Fingers turn this wheel under a table to tighten a mill's clamp.

- Datum: the hub's top face. The clamp screw's 10 mm shoulder rests on it. Below it the screw has a 7 mm square tenon, 10 mm long, with corners rounded to 9 mm diameter. The tenon's end, about 3 mm more, will be peened over underneath.
- At full travel the datum face meets a boss 22 mm in diameter. The clamp's frame then lies 1 mm above the datum plane, from 12 mm off the axis outward on one side.
- The mill's crank passes 43.5 mm from the axis at its closest, the peened head of its grip pin.
- Torque: 5 N m by bare, sometimes wet hands.
- Damp kitchens. An iron foundry makes 5,000 a year.

5 N m by hand needs diameter and something to hold. At 59 mm, a finger and thumb push with 5 / 0.059 = 85 N each, and 18 shallow flutes, 1.1 mm deep, stop them from slipping. The wheel stays 14 mm clear of the crank.

Grey iron suits a stocky wheel that is loaded only by fingers. The pattern parts in the middle of the web, and the metal narrows away from there, while the flutes and six 9.5 mm holes widen, so no core is needed.

Rim and hub are both 10 mm high. A rim that stood more than 1 mm above the hub would strike the clamp's frame before the hub met its stop. Between them the web is 3.6 mm thick.

The 18 mm hub is drilled and broached to a 7.1 mm square, which drives the tenon with 0.1 mm of play until peening takes it up. Tin covers the casting.

CAD program (CadQuery, mm):

```python
"""Handwheel."""

import math
import cadquery as cq

DRAFT = 1.5
WHEEL_D, WHEEL_T, WHEEL_RIM, WHEEL_WEB, WHEEL_HUB_D = 59, 10, 5.5, 3.6, 18
WHEEL_HOLES = 6
WHEEL_HOLE_D = 9.5
WHEEL_HOLE_R = 17
FLUTES, FLUTE_D, FLUTE_DEPTH = 18, 14, 1.1
SQUARE_HOLE = 7.1
SLOPE = math.tan(math.radians(DRAFT))


def outline(*corners):
    """A face through corners (x, y), or (x, y, radius) where they are rounded."""
    points = [corner[:2] for corner in corners]
    face = cq.Sketch().polygon(points + points[:1])
    for x, y, *radius in corners:
        if radius:
            face = face.reset().vertices(cq.selectors.NearestToPointSelector((x, y, 0))).fillet(radius[0])
    return face.reset()


def revolved(*corners):
    """A round body about z, from corners (r, z) or (r, z, radius)."""
    return cq.Workplane("XZ").placeSketch(outline(*corners)).revolve(360, (0, 0, 0), (0, 1, 0))


def waisted(d, length):
    """A cast hole or flute, narrowest at the parting at z = 0."""
    wide = d / 2 + length * SLOPE
    return revolved((0, -length / 2), (wide, -length / 2), (d / 2, 0), (wide, length / 2), (0, length / 2))


def handwheel_casting():
    """The parting is at z = 0, in the middle of the web."""
    hub, rim, face, web = WHEEL_HUB_D / 2, WHEEL_D / 2, WHEEL_T / 2, WHEEL_WEB / 2
    flutes = (
        cq.Workplane("XY")
        .polarArray(rim + FLUTE_D / 2 - FLUTE_DEPTH, 0, 360, FLUTES)
        .eachpoint(waisted(FLUTE_D, WHEEL_T).val())
    )
    holes = (
        cq.Workplane("XY")
        .polarArray(WHEEL_HOLE_R, 0, 360, WHEEL_HOLES)
        .eachpoint(waisted(WHEEL_HOLE_D, WHEEL_T).val())
    )
    return (
        revolved((0, 0), (rim, 0), (rim - 0.25, face, 1.2), (rim - WHEEL_RIM + 0.5, face, 1.5), (rim - WHEEL_RIM, web, 1.2),
                 (hub + 0.5, web, 1.5), (hub, face, 1), (0, face))
        .mirror("XY", union=True)
        .cut(flutes)
        .cut(holes)
    )


result = handwheel_casting().cut(cq.Workplane("XY").box(SQUARE_HOLE, SQUARE_HOLE, WHEEL_T))
```
